- Closes the cable opening at the rear of a robot's cast base and carries its plugs.
- Datum: centre of the opening, x sideways, y up. The opening is 194 × 116 mm in a flat face of about 390 × 170 mm, with M6 threads at (±125, ±62).
- Three size 24B connectors stand upright at x = 28, −22 and −72. Each has a flange of 43 × 140 mm, a body of 34 × 108 mm passing through, and four M4 × 10 screws at ±16, ±65 from its centre, through a 5 mm flange.
- Two M20x1.5 air couplings at (74, ±25).
- One M6 earth screw at (74, 0), put in from inside.
- Iron lies directly behind the M4 screws.
- Plugged by hand; dust and oil mist.
- 200 wanted yearly.

Everything here screws into the plate itself, because nuts behind it could not be reached once it is on the base. That sets the thickness. In 6 mm of S235, an M4 screw has 5 mm of thread and ends 1 mm short of the iron behind. An M20x1.5 coupling gets four turns.

The outline is 280 × 152 mm. It overlaps the opening by 43 mm at the sides and 18 mm above and below, which leaves room for four 6.6 mm fixing holes.

Each connector gets a window of 35 × 112 mm, which clears its body by 0.5 mm at the sides and 2 mm at the ends. The flange covers it. Windows, holes and outline are laser-cut in one go, and the threads are tapped afterwards. The plate stays flat, with no folds, so it lies close on the flat face.

The model, in CadQuery:

```python
"""Connector plate."""

import cadquery as cq

SOCKET_PITCH = 50
CLEAR = {3: 3.4, 4: 4.5, 5: 5.5, 6: 6.6, 8: 9, 10: 11, 12: 13.5, 16: 17.5, 20: 22}


def grid(xs, ys):
    return [(x, y) for x in xs for y in ys]


REAR_HOLES = grid((-125, 125), (-62, 62))
SOCKETS, AIR_INLETS = grid([28 - k * SOCKET_PITCH for k in range(3)], (0,)), grid((74,), (25, -25))  # main power, wrist power, signals
SOCKET_HOLES = grid((-16, 16), (-65, 65))  # heavy-duty connector 24B
EARTH_AT = (74, 0)
CONNECTOR_PLATE_T = 6

socket_windows = (
    cq.Workplane("XY")
    .pushPoints(SOCKETS)
    .rect(35, 112)
    .extrude(CONNECTOR_PLATE_T)
    .edges("|Z")
    .fillet(3)
)

plate = (
    cq.Workplane("XY")
    .box(280, 152, CONNECTOR_PLATE_T, centered=(True, True, False))
    .edges("|Z")
    .fillet(8)
    .cut(socket_windows)
)

result = (
    plate.faces(">Z")
    .workplane(origin=(0, 0, 0))
    .pushPoints(REAR_HOLES)
    .hole(CLEAR[6])
    .pushPoints([(x + dx, y + dy) for x, y in SOCKETS for dx, dy in SOCKET_HOLES])
    .hole(4)
    .pushPoints([EARTH_AT])
    .hole(6)
    .pushPoints(AIR_INLETS)
    .hole(20)
)
```
